This gearbox housing ends a robot's arm between its two wheels. Datum: axle axis; x away from the arm, z toward the duct wall.

- Axle: bearings 13 x 5, outer faces at y ±16. Wheel hubs turn beyond ±20.5, their 9 mm noses beyond ±17.
- Worm wheel: 26 mm across, 5 wide, hub 10 mm to y 9, held to the axle by a 2 mm pin along x at y 6. It goes in after the worm.
- Worm: 11.6 mm across, along x at z −17. Its set screw is at x −14.
- Motor: 25 mm, face at x −21.5, boss 7, two M3 at y ±8.5.
- Cap with the worm's bearing: x 14; M3 at y ±11.8, z −28 and 12; 2 mm dowels at y −10, z −2.5 and y 0, z −28.5.
- Bar: 14 x 7, centre z 1.5, ends at x −16, M3 cross hole at x −21.
- Beam: 30 wide, underside at z −31.5, ends at x −31, side screws at x −34.5, z −28.5.

Wall force 61 N, axle torque 1.2 N m at peak. Dusty. Sixty yearly.

The worm must sit square to the axle and in line with its motor, so one piece holds all three. It is sintered in PA12; the seats of axle bearings, motor boss and dowels are then reamed in one jig. The bearing seats are 0.03 mm under size, for a press fit.

The body is 32 mm wide, 45 long and 49 high, and with motor, bar and axle bearings in place it is closed but for the cap's side and one key hole, which keeps most dust from the gears. The motor bolts to a 2.5 mm wall.

A wheel cannot slide straight in over a worm that is already there. Its chamber is therefore 2 mm taller than it needs to be: the wheel enters raised, then drops into mesh, and the axle fixes it.

At the arm's end a saddle reaches 8 mm over the beam and is screwed to its flanks, while the bar goes into a funnelled socket with a cross screw. A 3.5 mm hole in one flank lets a key reach the worm's set screw, and grease. Pockets in the flanks and under the worm save mass.

The part in build123d (millimetres):

```python
"""Tip housing. The brief's datum, the axle's axis, lies here at x 75, z 99.5; the axes point the same way."""

from build123d import *

AXLE = (75, 99.5)
CLEAR = {2: 2.4, 2.2: 2.6, 2.5: 2.9, 3: 3.4, 4: 4.5, 6: 6.6}
PILOT = {2.2: 1.7, 2.9: 2.3}
BEARING_GRIP, PIN_GRIP = 0.03, 0.02  # by which a bearing's seat, and a dowel's hole, is under size
INSERT_D = 4
INSERT_HOLE_L = 8
SLIP = 0.2  # a side, between printed pieces
LEAD_IN = 0.4
BEARINGS = {"684": (4, 5.6, 9, 4), "686": (6, 8.2, 13, 5), "6704": (20, 22.2, 27, 4)}  # bore, inner ring, outside, width
GEARMOTORS = {25: dict(gearbox=21, can=31, pitch=17, screw=3, shaft=12.5), 20: dict(gearbox=19, can=25, pitch=15, screw=2.5, shaft=11.5)}
MOTOR_BOSS_D = 7
MOTOR_SEAT_D = MOTOR_BOSS_D + 0.1
WORM_MODULE = 0.8
WORM_PITCH_R = 5
DRIVE_WHEEL_TEETH = 30
DRIVE_WHEEL_W = 5
DRIVE_WHEEL_R = 13
BAR_X = (-74, 59)
BAR_W = 14
BAR_H = 7
BAR_Z = 101
BAR_UNDER = BAR_Z - BAR_H / 2
TIP_SCREW_X = 54
BEAM_HALF = 15
BEAM_Z = (68, 114)
TIP_X, TIP_HALF, TIP_Z, CAP_T = (44, 89), 16, (67, 116), 4
CAP_SCREWS = [(y, z) for z in (71.5, 111.5) for y in (-11.8, 11.8)]
SADDLE_HALF, SADDLE_SCREW = 18, (40.5, 71)
DRIVE_Z = AXLE[1] - WORM_MODULE * DRIVE_WHEEL_TEETH / 2 - WORM_PITCH_R
DRIVE_MOTOR_X = 53.5
DRIVE_WALL_T = 2.5
DRIVE_SCREW_X = 61
DRIVE_ROOM = (23.6, 15)
DRIVE_HUB_D, DRIVE_HUB_Y, DRIVE_PIN_Y, DRIVE_PIN_D = 10, 9, 6, 2
CAP_DOWELS = [(-10, 97), (0, 71)]
CAP_DOWEL_D = 2
CAP_DOWEL_L = 10
FLANK_SCREWS, FLANK_SEAT_Y, FLANK_PILOT_L = [(56, 76), (57, 70)], 15, 4.8


def outline(*points, r=0):
    with BuildSketch() as sketch:
        Polygon(*points, align=None)
        if r:
            fillet(sketch.vertices(), r)
    return sketch.sketch


def rect(a0, a1, b0, b1, r=0):
    (a0, a1), (b0, b1) = sorted((a0, a1)), sorted((b0, b1))
    return outline((a0, b0), (a1, b0), (a1, b1), (a0, b1), r=r)


def discs(d, *centres):
    with BuildSketch() as sketch:
        with Locations(*(centres or [(0, 0)])):
            Circle(d / 2)
    return sketch.sketch


def slot(d, a, b):
    with BuildSketch() as sketch:
        SlotCenterPoint(((a[0] + b[0]) / 2, (a[1] + b[1]) / 2), b, d)
    return sketch.sketch


WAYS = {"X": (1, 0, 0), "Y": (0, 1, 0), "Z": (0, 0, 1)}


def plane(axis, at):
    return {"X": Plane.YZ.offset(at), "Y": Plane.XZ.offset(-at), "Z": Plane.XY.offset(at)}[axis]


def point(axis, at, centre):
    return plane(axis, at).from_local_coords(centre)


def pad(axis, a, b, sketch, mode=Mode.ADD, place=Location()):
    extrude(place * (plane(axis, min(a, b)) * sketch), abs(b - a), dir=(place * Pos(WAYS[axis])).position - place.position, mode=mode)


def pocket(axis, a, b, sketch, place=Location()):
    pad(axis, a, b, sketch, Mode.SUBTRACT, place)


def holes(axis, a, b, d, *centres):
    pocket(axis, a, b, discs(d, *centres))


def seats(axis, mouth, floor, d, *centres):
    """Bores with a lead-in at the mouth."""
    holes(axis, mouth, floor, d, *centres)
    inward = Vector(WAYS[axis]) * (floor - mouth)
    with Locations(*(Plane(point(axis, mouth, c), z_dir=inward) for c in centres or [(0, 0)])):
        Cone(d / 2 + LEAD_IN, d / 2, LEAD_IN, align=(Align.CENTER, Align.CENTER, Align.MIN), mode=Mode.SUBTRACT)


def funnel(axis, mouth, way, a0, a1, b0, b1):
    """The lead-in of a rectangular socket."""
    loft([plane(axis, mouth + way * depth) * rect(a0 - g, a1 + g, b0 - g, b1 + g) for depth, g in ((0, LEAD_IN), (LEAD_IN, 0))], mode=Mode.SUBTRACT)


BAR_SOCKET = (-BAR_W / 2 - SLIP, BAR_W / 2 + SLIP, BAR_UNDER - SLIP, BAR_UNDER + BAR_H + SLIP)
TIP_HEAD_Y = -14.5


def drive_room(play=0.0):
    w, h = DRIVE_ROOM
    return slot(h - 2 * play, (-(w - h) / 2, DRIVE_Z), ((w - h) / 2, DRIVE_Z))


(x0, x1), (z0, z1) = TIP_X, TIP_Z
motor, gearmotor = (0, DRIVE_Z), GEARMOTORS[25]
_, _, bearing_d, bearing_w = BEARINGS["686"]
wall_x, lift = DRIVE_MOTOR_X + DRIVE_WALL_T, 2  # the worm wheel comes in raised by lift, and drops into mesh
wheel_r, hub_r = DRIVE_WHEEL_R, DRIVE_HUB_D / 2
rib_x, rib_z, rib_half, saddle_x, saddle_z = (45, 50), (82, 112), 19.5, (36, 51), (65, 80)
flank_t, bearing_boss_d = 3, bearing_d + 6
with BuildPart() as housing:
    pad("X", x0, x1, rect(-TIP_HALF, TIP_HALF, z0, z1, 2.5))
    pad("X", *saddle_x, rect(-SADDLE_HALF, SADDLE_HALF, *saddle_z, 1.5))
    pad("X", *rib_x, rect(-rib_half, rib_half, rib_z[0] - 2, rib_z[1], 1.5))
    pocket("X", saddle_x[0], x0, rect(-BEAM_HALF - SLIP, BEAM_HALF + SLIP, BEAM_Z[0] - SLIP, z1))
    holes("Y", -SADDLE_HALF, SADDLE_HALF, CLEAR[2.2], SADDLE_SCREW)
    pocket("X", x0, BAR_X[1] + SLIP, rect(*BAR_SOCKET))
    funnel("X", x0, 1, *BAR_SOCKET)
    pocket("X", x0, BAR_X[1], rect(-12, 12, BAR_Z + 6, z1 - 2.5, 2))
    holes("Y", -TIP_HALF, TIP_HALF, 3.2, (TIP_SCREW_X, BAR_Z))
    holes("Y", -TIP_HALF, TIP_HEAD_Y, 6.4, (TIP_SCREW_X, BAR_Z))
    seats("X", x0, DRIVE_MOTOR_X, 25 + 2 * SLIP, motor)
    seats("X", DRIVE_MOTOR_X, wall_x, MOTOR_SEAT_D, motor)
    holes("X", DRIVE_MOTOR_X, wall_x, CLEAR[3], *((side * gearmotor["pitch"] / 2, DRIVE_Z) for side in (-1, 1)))
    pocket("X", wall_x, x1, drive_room())
    pocket("X", AXLE[0] - wheel_r - 1, x1, rect(-DRIVE_WHEEL_W / 2 - 1, DRIVE_WHEEL_W / 2 + 1, DRIVE_Z, AXLE[1] + wheel_r + lift + SLIP))
    pocket("X", AXLE[0] - hub_r - 1, x1, rect(0, DRIVE_HUB_Y + 0.4, AXLE[1] - hub_r - 0.5, AXLE[1] + hub_r + lift + SLIP, 1))
    pocket("X", AXLE[0] - wheel_r, x1, rect(-7, 7, DRIVE_Z, z1 - 2.5, 2))  # this pocket, those in the flanks and the one under the worm lighten it
    pocket("Y", flank_t - TIP_HALF, TIP_HALF - flank_t, rect(AXLE[0] - wheel_r, x1 - INSERT_HOLE_L - 2, DRIVE_Z, z1 - 2.5, 1.5) - discs(bearing_boss_d, AXLE))
    pocket("Z", z0, DRIVE_Z - DRIVE_ROOM[1] / 2 - 2.5, rect(61, 79, -12.5, 12.5, 3))
    holes("Y", -TIP_HALF, TIP_HALF, bearing_d - 2, AXLE)
    for side in (-1, 1):
        seats("Y", side * TIP_HALF, side * (TIP_HALF - bearing_w), bearing_d - BEARING_GRIP, AXLE)
    holes("Y", -TIP_HALF, 0, 3.5, (DRIVE_SCREW_X, DRIVE_Z))  # for the key to the worm's set screw, and for grease
    holes("X", BAR_X[1], AXLE[0], DRIVE_PIN_D + 0.4, (DRIVE_PIN_Y, AXLE[1]))  # with the bar out, a drift lines up the axle's pin or drives it out
    holes("X", x1, x1 - INSERT_HOLE_L, INSERT_D, *CAP_SCREWS)
    holes("X", x1, x1 + CAP_T - CAP_DOWEL_L - 1, CAP_DOWEL_D - PIN_GRIP, *CAP_DOWELS)
    for side in (-1, 1):  # blind holes for short screws, which join nothing, as the housing is one piece
        holes("Y", side * FLANK_SEAT_Y, side * TIP_HALF, 4.6, *FLANK_SCREWS)
        holes("Y", side * (FLANK_SEAT_Y - FLANK_PILOT_L), side * TIP_HALF, PILOT[2.2], *FLANK_SCREWS)

result = housing.part
```
